- Two of these close round a seam between two links of a robot arm and pull them together.
- Datum: seam axis and mating plane.
- Each link ends in a lip 92 mm across and 2.6 mm thick at its edge. Its back slopes at 30° down to an 86 mm neck.
- Room: between shoulders 14 mm apart, inside the links' 116 mm outline. A rubber band is stretched over the clamp. Beside it, a foam seal on each side is squeezed to 1 mm; at a joint's output, one of the two is instead a plastic wear ring that turns 0.3 mm from the clamp.
- Closed from outside by hand, with a driver set to 4 Nm.
- Load: 195 Nm bending. Face teeth carry 195 Nm of torque and push the seam apart with about 8 kN.
- Opened and closed often at a rental depot, by hand.
- 40,000 a year.

Both halves are the same piece: each has a counterbore for an M5x16 screw at one end and a thread at the other, so one forging die and one set-up serve all 40,000. They are forged in 7075, heat treated to T6, then turned, drilled and tapped.

The groove touches the lips only on their 30° flanks. It clears the lips' edge by 0.5 mm and the neck by 0.4 mm, so the screws' pull goes into wedging until the bore meets the neck. At 4 Nm a dry M5 pulls about 4 / (0.2 × 0.005) = 4 kN, which presses inward with 2π × 4 = 25 kN round the rim. After friction roughly 15 kN would close the seam. It is too little when both loads come at once: 195 Nm of bending, at the teeth's mean radius of 43 mm, takes 2 × 195 / 0.043 = 9 kN on top of the teeth's 8 kN, 17 kN in all. So the screws are greased with molybdenum disulphide paste, on the thread and under the head. At the same 4 Nm each then pulls about 4 / (0.15 × 0.005) = 5.3 kN, which an M5 screw of class 8.8 bears, and about 15 × 5.3 / 4 = 20 kN closes the seam; this is to be tested under load. The depot must grease them anew at each closing, for dry screws fall back to 15 kN.

The ring is 12 mm wide and 114 mm across. A 1.2 mm gap between the halves leaves them 0.8 mm of travel to tighten; then each has moved in 0.4 mm and stands on the neck. The thread is 11.2 mm deep, for 9.9 mm of screw. Cut straight into the aluminium for an M5, it would be worn by a steel screw that is often undone, until it strips. So the hole is drilled 5.2 mm instead of 4.2 mm and tapped for an M5 wire thread insert, 7.5 mm long. The screw passes right through the insert, whose tang is broken off once it is in.

CAD program (FreeCAD, mm):

```python
"""Large clamp half. Two like halves make a clamp: each has a counterbore at one end and a thread at the other"""

import FreeCAD as App
import Part
from FreeCAD import Vector
from math import radians, tan

PITCH = {2: 0.4, 3: 0.5, 4: 0.7, 5: 0.8, 6: 1, 8: 1.25}
CLEARANCE = {2: 2.2, 3: 3.4, 4: 4.5, 5: 5.5, 6: 6.6, 8: 9}
EDGE = 0.3
FLAT_RING_T = 1.2
FLAT_RING_PROUD = 0.2
LIP_IN = 12
NECK_IN = 15
LIP_T, FLANK = 2.6, 30
LIP_ROOT = LIP_T + (NECK_IN - LIP_IN) * tan(radians(FLANK))
CLAMP_W, CLAMP_GAP, CLAMP_SCREW_IN, CLAMP_SEAT, CLAMP_THREAD = 12, 1.2, 6.5, 5.5, 11.2
CLAMP_COUNTERBORE, CLAMP_OPENING = 9, 3.5
INSERT_D, INSERT_DRILL = 6.04, 5.2  # M5 wire thread insert, 7.5 long: the thread it sits in, and that thread's tap drill


def section(*corners):
    """Half the section of a round piece: corners are (radius, z)."""
    points = [Vector(x, 0, z) for x, z in corners]
    return Part.Face(Part.makePolygon(points + points[:1]))


def turned(profile, angle=360):
    return profile.revolve(Vector(0, 0, 0), Vector(0, 0, 1), angle)


def slope(length, angle):
    return length * tan(radians(angle))


def drill_depth(d, thread):
    return thread + 1.6 * PITCH[d]


def insert_hole(d, thread):
    """A blind hole below z = 0, tapped for a wire thread insert, with its tap drill."""
    outer, core, deep = INSERT_D / 2, INSERT_DRILL / 2, drill_depth(d, thread)
    return turned(section((0, 0), (outer, 0), (outer, -thread), (core, -thread), (core, -deep), (0, -deep - slope(core, 20))))


def clamp_section(r):
    outer, bore, groove = r + FLAT_RING_PROUD - FLAT_RING_T, r - NECK_IN + 0.4, r - LIP_IN + 0.5
    wide, narrow = LIP_ROOT - slope(0.4, FLANK), LIP_T - slope(0.5, FLANK)
    h = CLAMP_W / 2
    return section(
        (bore, -h + EDGE), (bore + EDGE, -h),
        (outer - EDGE, -h), (outer, -h + EDGE),
        (outer, h - EDGE), (outer - EDGE, h),
        (bore + EDGE, h), (bore, h - EDGE),
        (bore, wide), (groove, narrow), (groove, -narrow), (bore, -wide))


r = 58
screw_x = r - CLAMP_SCREW_IN
along_y = Vector(0, 1, 0)

part = turned(clamp_section(r), 180)
part = part.cut(Part.makeBox(4 * r, r, 2 * CLAMP_W, Vector(-2 * r, CLAMP_GAP / 2 - r, -CLAMP_W)))

for x in (screw_x, screw_x + CLAMP_OPENING):
    part = part.cut(Part.makeCylinder(CLAMP_COUNTERBORE / 2, r, Vector(x, CLAMP_SEAT, 0), along_y))
part = part.cut(Part.makeCylinder(CLEARANCE[5] / 2, CLAMP_SEAT, Vector(screw_x, 0, 0), along_y))

thread_hole = insert_hole(5, CLAMP_THREAD)
thread_hole.Placement = App.Placement(Vector(-screw_x, CLAMP_GAP / 2, 0), App.Rotation(Vector(1, 0, 0), 90))
part = part.cut(thread_hole)

result = part.removeSplitter()
Part.show(result)
```
